We need the housing of an angled cable plug. Datum: its mouth, z inward, which presses on a gasket 27.5 mm square. The gasket lies on the flat end of a plug base and the collar round it, flush with each other and 31 mm across the collar's flats.

- A nylon contact carrier fills the mouth: a plate 24.2 mm square, R6, 2.4 thick, with two opposite beads, 4 wide and 0.35 proud, between z = 0.65 and 2.2. It must snap in at any quarter turn and come out again.
- On the carrier, contacts reach 11.1 mm from the axis near the mouth, terminal screws reach z = 23.9 when open, and a central pillar, 5.4 mm thick, ends at z = 26.2.
- An M3 × 35 screw runs through the pillar, with a washer 7 × 0.5 and a head 5.6 × 2.4. It needs about 5 mm of thread in a nut that starts at z = -1.6.
- The cable, 4.5 to 7 mm, leaves sideways through a rubber ring 13.8 × 5.5, a washer 13.4 × 0.5 and a nut with a Pg9 thread (15.2 × 1.41).

Someone may lean on the far end with 150 N. IP65. 20,000 yearly.

The pillar's end sets the roof: a screw seat 1.8 mm thick on top of it puts the washer at z = 28 and the head at 28.5, and 35 mm of screw then reaches 4.9 mm into the nut. Pillar and seat carry the screw's pull, so the roof does not bend. The head sits in a well, below the top at 31.5 mm.

I mould it in unfilled nylon, tough enough to be leaned on and to be stripped off the core over the snap grooves. Those are cut in all four sides of the mouth, so the carrier fits at any quarter turn; it rests on a ledge 0.8 mm wide.

Walls are 1.8 mm, round a room 22.8 mm square. The rim is widened to 28 mm to cover the gasket.

The spout is 19 mm thick at its root and tapers slightly, which leaves 1.7 mm outside the thread at its mouth. A slide forms it, and the thread is tapped afterwards, 9.5 mm deep. The cable's hole is only 7.5 mm, so the squeezed ring cannot escape inward. The field for the rating, sunk 0.4 mm into the +x wall, is an undercut and needs a second slide, from that side.

CAD program (build123d, mm):

```python
"""Hood."""

from build123d import *

DRAFT = 0.6
ON_BASE = (Align.CENTER, Align.CENTER, Align.MIN)
HOOD_W, HOOD_L, HOOD_WALL, RIM_W, RIM_L = 26.4, 31.5, 1.8, 28, 5
SCREW_SEAT_Z = 28
LABEL_Z, LABEL_L, LABEL_W = 7.5, 3, 8
CORE_W, CORE_T, BARB_W, BARB = 24.2, 2.4, 4, 0.35
CORE_R, ROOM_R = 6, 4  # the mouth's corners stay inside the collar's face, so the gasket is squeezed all round
SPOUT_D, SPOUT_Z, SPOUT_Y = 19, 21, 27.6
GLAND_D = 15.2
GLAND_TAPPED = 9.5
SEAL_Y = 14.5
SEAL_D = 13.8
ENTRY_D = 7.5


def barbs(width):
    """The two beads by which the core snaps into the hood; their steep sides let go under a screwdriver."""
    with BuildPart() as beads:
        with BuildSketch(Plane.XZ):
            Polygon((CORE_W / 2, 1 - BARB), (CORE_W / 2 + BARB, 1), (CORE_W / 2 + BARB, 1.4), (CORE_W / 2, 2.2), align=None)
            mirror(about=Plane.YZ)
        extrude(amount=width / 2, both=True)
    return beads.part


def spout_plane(y):
    return Plane((0, y, SPOUT_Z), x_dir=(1, 0, 0), z_dir=(0, 1, 0))


tapped = True

room = HOOD_W - 2 * HOOD_WALL
with BuildPart() as hood:
    with BuildSketch():
        RectangleRounded(RIM_W, RIM_W, 1.4)
    extrude(amount=RIM_L + 0.8, taper=DRAFT)
    chamfer(hood.edges().group_by(Axis.Z)[-1], 0.8)
    with BuildSketch(Plane.XY.offset(RIM_L)):
        RectangleRounded(HOOD_W, HOOD_W, 2.4)
    extrude(amount=HOOD_L - RIM_L, taper=DRAFT)
    fillet(hood.edges().group_by(Axis.Z)[-1], 1.2)
    with BuildSketch(spout_plane(room / 2)):
        Circle(SPOUT_D / 2)
    extrude(amount=SPOUT_Y - room / 2, taper=DRAFT)
    with BuildSketch(Plane.XY.offset(CORE_T)):
        RectangleRounded(room, room, ROOM_R)
    extrude(amount=HOOD_L - HOOD_WALL - CORE_T, taper=DRAFT, mode=Mode.SUBTRACT)
    with BuildSketch():
        RectangleRounded(CORE_W + 0.2, CORE_W + 0.2, CORE_R)
    extrude(amount=CORE_T, mode=Mode.SUBTRACT)
    with PolarLocations(0, 2, angular_range=180):  # the core goes in at any quarter turn
        add(barbs(BARB_W + 0.4), mode=Mode.SUBTRACT)
    # the well of the central screw
    with Locations((0, 0, SCREW_SEAT_Z - HOOD_WALL)):
        Cone(5.2, 5.6, HOOD_L - SCREW_SEAT_Z, align=ON_BASE)
    with Locations((0, 0, HOOD_L)):
        CounterBoreHole(1.6, 3.8, HOOD_L - SCREW_SEAT_Z)
    # cable entry, seal seat and gland thread
    for d, y in ((ENTRY_D, room / 2 - 1), (SEAL_D, SEAL_Y), (GLAND_D if tapped else SEAL_D, SPOUT_Y - GLAND_TAPPED)):
        with BuildSketch(spout_plane(y)):
            Circle(d / 2)
        extrude(amount=SPOUT_Y, mode=Mode.SUBTRACT)
    with BuildSketch(Plane.YZ.offset(HOOD_W / 2 - 0.4)):  # sunk field for the rating
        with Locations((0, LABEL_Z)):
            Rectangle(LABEL_W, LABEL_L)
    extrude(amount=1, mode=Mode.SUBTRACT)

result = hood.part
```
